Main body of a small centrifugal spray pump, 500 a year, sealed for life.

Datum: shaft axis, z from the pump's rear face, y up.

- A cover closes the rear: flange at z 10.5, spigot 22.8 mm across, to z 12.5.
- Impeller: 19 mm across, z 13.1 to 18.9.
- Lip seal: 6 x 2 mm, for a 2 mm shaft.
- Motor: 24.4 mm across, 31 long, front face at z 23.5, with a boss 6.4 x 1 mm and M3 holes at x = ±8.5. Peak torque 0.012 N m.
- An end cap closes the front at z 60, with a ring 26 mm across and 1.6 deep. Its spigot, 24.4 mm across, reaches in to z 55.7 and presses the motor rearward through an O-ring.
- Outlet: toward -x, at y -8.5, z 16, to a hose of 4 mm bore that ends 26 mm from the axis.
- Air vent: upward at z 16, meeting a 3 mm tube at y 17.

The body lies in a rubber bed of 29 mm bore. Pressure 1.1 bar; water-mixed crop chemicals.

One moulding must line up motor, seal and impeller, so I make the barrel in a single piece of PA6-GF30. It also welds well by ultrasound, which closes both ends without screws or gaskets.

The mould parts at z 16, through the outlet and the vent, and the barrel tapers by 0.6 degrees both ways from there. Slides form the two small bores.

The chamber is 22 mm across, 1.5 mm clear of the impeller all round. Its 3.5 mm wall sees about 0.35 MPa. A 4 mm bulkhead holds the seal and centres the motor's boss. Two pips enter the motor's screw holes and stop it turning; each bears only 0.7 N.

The outlet leaves near the chamber's rim, where the liquid already moves that way, through a 2.5 mm bore and a barb. The vent, 1 mm, starts at the crown, where air collects.

Round the motor the wall thins from 2.1 to 1.4 mm, and to about 1 mm at the front weld.

The model, in CadQuery:

```python
"""Pump housing. Z runs from the pump's rear face to its front; Y is up."""

import math
import cadquery as cq

SEAT_DRAFT = 0.6
PUMP_D = 29
COVER_L, CHAMBER_D, CHAMBER_FROM, CHAMBER_TO = 10.5, 22, 12.5, 19.5
BLEED_D, BLEED_TOP = 1, 17  # a nipple on the chamber's crown lets out trapped air, so that the pump can fill
RISER_D = 3
SHEAR, SHEAR_L, WELD_LEAD, FLASH_TRAP = 0.3, 1.1, 0.5, 0.4  # shear joints for ultrasonic welding: interference a side, its length, lead-in, depth of the trap
OUTLET_AT, OUTLET_DROP, OUTLET_D, OUTLET_L = 16, 8.5, 6, 26
PUMP_MOTOR_AT = 23.5
PUMP_MOTOR_D = 24.4
SEAL_D, SEAL_L, MOTOR_BOSS_D, MOTOR_BOSS_L, MOTOR_PIPS = 6, 2, 6.4, 1, 17
HOUSING_END = 60
BARB_D = 4.2
BARB_L = 9
BARB_BORE = 2.5


def tan(degrees):
    return math.tan(math.radians(degrees))


def revolved(*points):
    """A closed outline of (radius, z), revolved about Z."""
    return cq.Workplane("XZ").polyline(points).close().revolve(360, (0, 0, 0), (0, 1, 0))


def barrel_radius(z):
    """The pump's outside, which draws away from the plane of its outlet."""
    return PUMP_D / 2 - abs(z - OUTLET_AT) * tan(SEAT_DRAFT)


def barb_outline(start):
    """(radius, length) of a hose barb for a 4 mm bore."""
    r = BARB_D / 2
    return [(r - 0.1, start), (r - 0.1, start + BARB_L - 4), (r + 0.2, start + BARB_L - 3.7), (r - 0.3, start + BARB_L)]


PUMP_OUTLET = cq.Plane(origin=(0, -OUTLET_DROP, OUTLET_AT), xDir=(0, 1, 0), normal=(-1, 0, 0))
PUMP_BLEED = cq.Plane(origin=(0, 0, OUTLET_AT), xDir=(1, 0, 0), normal=(0, 1, 0))
CHAMBER_MOUTH = CHAMBER_D / 2 + 0.1
BARREL_MOUTH = PUMP_MOTOR_D / 2 + 0.1 + (HOUSING_END - PUMP_MOTOR_AT) * tan(SEAT_DRAFT)
END_RING_AT = HOUSING_END - WELD_LEAD - SHEAR_L


def weld_seats(welded):
    """The housing's two mouths as (radius, z). As moulded, each has a lead-in and then a step that stands SHEAR in the way of the cover's or the end cap's ring,
    and the chamber's has a trap for the flash. The rings melt their way down until their flanges seat."""
    cover, cap = CHAMBER_MOUTH + SHEAR, BARREL_MOUTH + SHEAR
    if welded:
        flash = [(BARREL_MOUTH, END_RING_AT - 0.7), (PUMP_MOTOR_D / 2 + 0.1, END_RING_AT - 0.7), (PUMP_MOTOR_D / 2 + 0.1, END_RING_AT)]
        return [(cover, COVER_L), (cover, CHAMBER_FROM), (CHAMBER_MOUTH, CHAMBER_FROM)], [*flash, (cap, END_RING_AT), (cap, HOUSING_END)]
    trap, step = COVER_L + FLASH_TRAP, CHAMBER_FROM - SHEAR_L
    return ([(cover + 0.7, COVER_L), (cover + 0.7, trap), (cover + 0.05, trap), (cover + 0.05, step), (CHAMBER_MOUTH, step + SHEAR)],
            [(BARREL_MOUTH, HOUSING_END - WELD_LEAD - SHEAR), (cap + 0.05, HOUSING_END - WELD_LEAD), (cap + 0.05, HOUSING_END)])


welded = True  # as in the finished pump, with the flash of its welds; the mould is cut to the shape that False gives

cover_seat, cap_seat = weld_seats(welded)
can, boss, chamber, pocket = PUMP_MOTOR_D / 2 + 0.1, MOTOR_BOSS_D / 2 + 0.05, CHAMBER_D / 2, PUMP_MOTOR_AT - SEAL_L - MOTOR_BOSS_L

outlet = revolved((0, 0), (OUTLET_D / 2, 0), (OUTLET_D / 2, OUTLET_L - 0.3), *barb_outline(OUTLET_L), (0, OUTLET_L + BARB_L))
outlet_bore = cq.Workplane(PUMP_OUTLET).circle(BARB_BORE / 2).extrude(OUTLET_L + BARB_L)

nipple = cq.Workplane(PUMP_BLEED).circle(RISER_D / 2).extrude(BLEED_TOP).faces(">Y").edges().chamfer(0.3)
bleed_bore = cq.Workplane(PUMP_BLEED).circle(BLEED_D / 2).extrude(BLEED_TOP)

inside = revolved((0, COVER_L), *cover_seat, (chamber, CHAMBER_TO), (1.3, CHAMBER_TO), (1.3, pocket), (SEAL_D / 2, pocket),
                  (SEAL_D / 2, pocket + SEAL_L), (boss, pocket + SEAL_L), (boss, PUMP_MOTOR_AT), (can, PUMP_MOTOR_AT),
                  *cap_seat, (0, HOUSING_END))

# pips in the motor's two M3 holes keep it from turning
pips = (
    cq.Workplane("XY", origin=(0, 0, PUMP_MOTOR_AT))
    .pushPoints([(-MOTOR_PIPS / 2, 0), (MOTOR_PIPS / 2, 0)])
    .circle(1.1)
    .extrude(1.5)
)

housing = (
    revolved((0, COVER_L), *[(barrel_radius(z), z) for z in (COVER_L, OUTLET_AT, HOUSING_END)], (0, HOUSING_END))
    .union(outlet.val().moved(cq.Location(PUMP_OUTLET)))
    .cut(outlet_bore)
    .union(nipple)
    .cut(bleed_bore)
    .cut(inside)
    .union(pips)
)

result = housing
```
